On a heavy robot's lower arm we need a block that ends the shoulder's travel both ways. It stands on a milled iron face, 88 by 78 mm, 236 mm from the shoulder axis. The 88 mm side lies along the travel.

Backward, a rubber buffer does the work. Its foot must stand 60 mm off the arm's face. A 40 mm steel pin holds it, passes through your block and enters a 40 mm bore in the arm, 16 mm deep. Forward, a 40 mm round pad on the turret meets the block's end face, which must lie 40 mm from the pin's axis; the pad's centre is 28 mm off the arm.

The drive can press with 15.5 kN m, which is 66 kN at this radius. The buffer lands on a nearly level ledge of the turret, whose push passes only 151 mm from the shoulder axis. With friction left out, the buffer so takes 103 kN: 66 along the travel and 79 outward from the axis. This acts 88 mm off the arm. Overtravel is at low speed only. Dusty hall, some splash, 300 a year.

Buffer height and pad position set two sizes: 60 mm high and 80 long. I make it 70 wide, which leaves 15 mm beside the 40 mm bore. C45 flat bar, milled in two set-ups and zinc plated, is strong enough and needs no pattern.

The pin runs through the bore into the arm and takes the side force like a dowel, so the screws only resist tipping. Through the buffer that moment is 66 × 0.088 = 5.8 kN m along the travel and 79 × 0.088 = 7.0 across it. With four M12 screws at ±28 mm along the travel and ±23 across, the block tips on a corner, and the farthest screw carries about 59 kN. The proof load of an M12 in class 12.9 is 82.

The screw heads are sunk 13 mm into 20 mm counterbores, so the buffer, 62 mm across, stands flat on the top. The upright edges have 6 mm radii.

CAD program (FreeCAD, mm):

```python
"""Stop block."""

import FreeCAD as App
import Part
from FreeCAD import Vector

CLEARANCE = {3: 3.4, 4: 4.5, 5: 5.5, 6: 6.6, 8: 9, 10: 11, 12: 13.5, 16: 17.5, 20: 22}


def corners(u, v):
    return [(u, v), (-u, v), (-u, -v), (u, -v)]


LEAD = 0.8  # lead-in of seats

STOP_BLOCK = (80, 70, 60)
STOP_POINTS = corners(28, 23)
BUFFER = (40, 62, 40)  # bore, outside and length of a rubber buffer
STOP_SCREW_SEAT = 47

length, width, height = STOP_BLOCK
block = Part.makeBox(length, width, height, Vector(-length / 2, -width / 2, 0))
upright = [e for e in block.Edges if abs(e.CenterOfMass.z - height / 2) < 1e-6]
block = block.makeFillet(6, upright)

# bore for the buffer, with a lead-in at its mouth
r = BUFFER[0] / 2
block = block.cut(Part.makeCylinder(r, height + 2, Vector(0, 0, -1)))
block = block.cut(Part.makeCone(r, r + LEAD + 0.2, LEAD + 0.2, Vector(0, 0, height - LEAD)))

# counterbored screw holes
for u, v in STOP_POINTS:
    block = block.cut(Part.makeCylinder(20 / 2, 14, Vector(u, v, STOP_SCREW_SEAT)))
    block = block.cut(Part.makeCylinder(CLEARANCE[12] / 2, height + 2, Vector(u, v, -1)))

result = block
Part.show(result)
```
